This part is the driven side of a fork between two finger joints. Datum: inner joint axis; x along the finger, y to the back, z along the axis.

- Inner module: flank at z 10.5 mm, ending at x 26. Behind it a tongue, 11 mm wide, to x 30.7, face at z 4.3; M2 screws pass through at x 28.6, y ±2.8, into the fork's other side.
- Outer joint: axis at x 44. Its shaft has a hexagon 5.03 mm across flats, ending at z 10.5, above a spacer face at z 8.5, and a centre screw with a 7 × 1 mm head.
- Outer module: 8 mm barrel radius up to z 8.2. Its flank steps out to z 10.5 along a line from (7, 0) to (8, 8) from its own axis. It must stop 17° back from straight.
- Torque 2 N m. Dry room; 450 a year.

The shaft drives this side only, so the cheek takes the full 2 N m. A strap 12 mm wide and 3.2 mm thick sees 2,000 / 77 = 26 MPa. The hexagon decides the alloy: on about 1.7 mm of full depth the pressure at its corners is roughly 300 MPa, so I mill the cheek in 7075.

The socket is 5.00 mm across flats, 0.03 mm tighter than the shaft, so there is no play. The centre screw draws it on, and its head sinks into a 7.5 mm recess.

A boss reaches in to the tongue and is the only seat. The strap laps the module's flank as well, but stands 0.2 mm clear, otherwise the two faces would fight over the clamping. The M2 heads sit in 4 mm bores. On the back, a heel beside the outer barrel meets the module's step at 17°, so the stop needs no extra part.

The model, in build123d:

```python
"""Horn cheek."""

from functools import cache
from math import acos, cos, degrees, radians, sin
from build123d import *

def polar(radius, angle, about=(0, 0)):
    return about[0] + radius * cos(radians(angle)), about[1] + radius * sin(radians(angle))


CLEAR = {1.6: 1.8, 2: 2.2, 2.5: 2.9, 3: 3.4, 5: 5.5, 6: 6.6}
LEAD_IN = 0.3
MIDDLE_LENGTH = 44
OUTER_STOP = -17  # where the heels of the cheeks meet the distal link
BARREL_R = 8
SIDE_Z = 10.5
BELLY_Y = -11
TAIL_X = 26
CASE_CHAMFER = 0.6
SHOULDER = ((8, BARREL_R), (7, 0), (13, BELLY_Y))  # where the full width begins, clear of the ears
TENON_END, TENON_W, TENON_Z, TENON_CORNER = 30.7, 11, 4.3, 2.2
TENON_HOLES = ((28.6, -2.8), (28.6, 2.8))
LINK_BORE = 4
HEX_AF = 5
HORN_SEAT = 10.7
HORN_BORE = 7.5
EAR_IN = 8.5
EAR_OUT = 11.7
EAR_R = 6
CHEEK_START = 19.5
CHEEK_SCREW_SEAT = 8.4
HEEL_H, HEEL_Z = 4.8, SIDE_Z - CASE_CHAMFER
LAP_ROOM = 0.2  # the cheeks bear on the tenon only
UP, DOWN = (0, 0, 1), (0, 0, -1)


def level(z):
    return Plane.XY.offset(z)


def on(points, z):
    return [(x, y, z) for x, y in points]


def turned(outline):
    """A solid of revolution about Z from (radius, z) corners."""
    return Solid.revolve(Face(Wire.make_polygon([(r, 0, z) for r, z in outline])), 360, Axis.Z)


def hole(mouths, out, steps):
    """Cuts a round hole at each mouth. out points away from the metal; steps are (diameter, depth) corners."""
    tool = turned([(0, -steps[0][1]), *((d / 2, -depth) for d, depth in steps), (0, -steps[-1][1])] if steps[-1][0] else
                  [(0, -steps[0][1]), *((d / 2, -depth) for d, depth in steps)])
    add([Plane(mouth, z_dir=out).location * tool for mouth in mouths], mode=Mode.SUBTRACT)


def drilled(mouths, out, d, depth, lead=0):
    hole(mouths, out, ([(d + 2 * lead, 0), (d, lead)] if lead else [(d, 0)]) + [(d, depth)])


def counterbored(mouths, out, size, bore, sink, depth):
    hole(mouths, out, [(bore, 0), (bore, sink), (CLEAR[size], sink), (CLEAR[size], depth)])


def horn_socket(x, top):
    """Hexagon for the output shaft and the recess for its centre screw."""
    extrude(level(EAR_IN) * hexagon(HEX_AF).moved(Pos(x, 0)), top - EAR_IN, mode=Mode.SUBTRACT)
    drilled([(x, 0, top)], UP, HORN_BORE, top - HORN_SEAT)
    hole([(x, 0, EAR_IN)], DOWN, [(HEX_AF + 2 * LEAD_IN, 0), (HEX_AF, LEAD_IN)])


def slab(outline, z0, z1, mode=Mode.ADD):
    extrude(level(z0) * outline, z1 - z0, dir=UP, mode=mode)


def block(x, y, z, mode=Mode.ADD):
    with Locations((sum(x) / 2, sum(y) / 2, sum(z) / 2)):
        Box(abs(x[1] - x[0]), abs(y[1] - y[0]), abs(z[1] - z[0]), mode=mode)


def break_rim(part, axis, end, size):
    chamfer(part.faces().filter_by(axis).sort_by(axis)[end].outer_wire().edges(), size)


def hexagon(across_flats):
    with BuildSketch() as sketch:
        RegularPolygon(across_flats / 2, 6, major_radius=False)
    return sketch.sketch


def panel(x, y, corner=0):
    with BuildSketch() as sketch:
        with Locations((sum(x) / 2, sum(y) / 2)):
            Rectangle(x[1] - x[0], y[1] - y[0])
        if corner:
            fillet(sketch.vertices(), corner)
    return sketch.sketch


def span(width, middle=0):
    return middle - width / 2, middle + width / 2


def heel_outline():
    """Its face lies on the distal link's shoulder when the outer curl is at its stop."""
    (top_x, top_y), (apex, _) = SHOULDER[:2]
    with BuildSketch() as sketch:
        Polygon((0, 0), polar(EAR_R, -degrees(acos(EAR_R / apex))), (apex, 0), (apex + (top_x - apex) * HEEL_H / top_y, HEEL_H),
                polar(EAR_R, 90 + OUTER_STOP), align=None)
    return Pos(MIDDLE_LENGTH, 0) * Rot(0, 0, -OUTER_STOP) * sketch.sketch


def tenon_outline(start):
    with BuildSketch() as sketch:
        add(panel((start, TENON_END), span(TENON_W)))
        fillet(sketch.vertices().group_by(Axis.X)[-1], TENON_CORNER)
    return sketch.sketch


def cheek_blank(side):
    """A strap that laps the module's flank, with a boss that bears on the tenon and a heel that stops the distal link."""
    with BuildPart() as cheek:
        slab(panel((CHEEK_START, MIDDLE_LENGTH + EAR_R), span(2 * EAR_R), EAR_R - 0.1), *sorted((side * EAR_IN, side * EAR_OUT)))
        break_rim(cheek, Axis.Z, -1 if side > 0 else 0, CASE_CHAMFER)
        block((0, TAIL_X), span(4 * EAR_R), (0, side * (SIDE_Z + LAP_ROOM)), Mode.SUBTRACT)
        slab(tenon_outline(TAIL_X), *sorted((side * TENON_Z, side * EAR_IN)))
        slab(heel_outline(), *sorted((side * EAR_IN, side * HEEL_Z)))
    return cheek.part


@cache
def make_horn_cheek():
    with BuildPart() as cheek:
        add(cheek_blank(1))
        horn_socket(MIDDLE_LENGTH, EAR_OUT)
        counterbored(on(TENON_HOLES, EAR_OUT), UP, 2, LINK_BORE, EAR_OUT - CHEEK_SCREW_SEAT, EAR_OUT - TENON_Z)
    return cheek.part


result = make_horn_cheek()
```
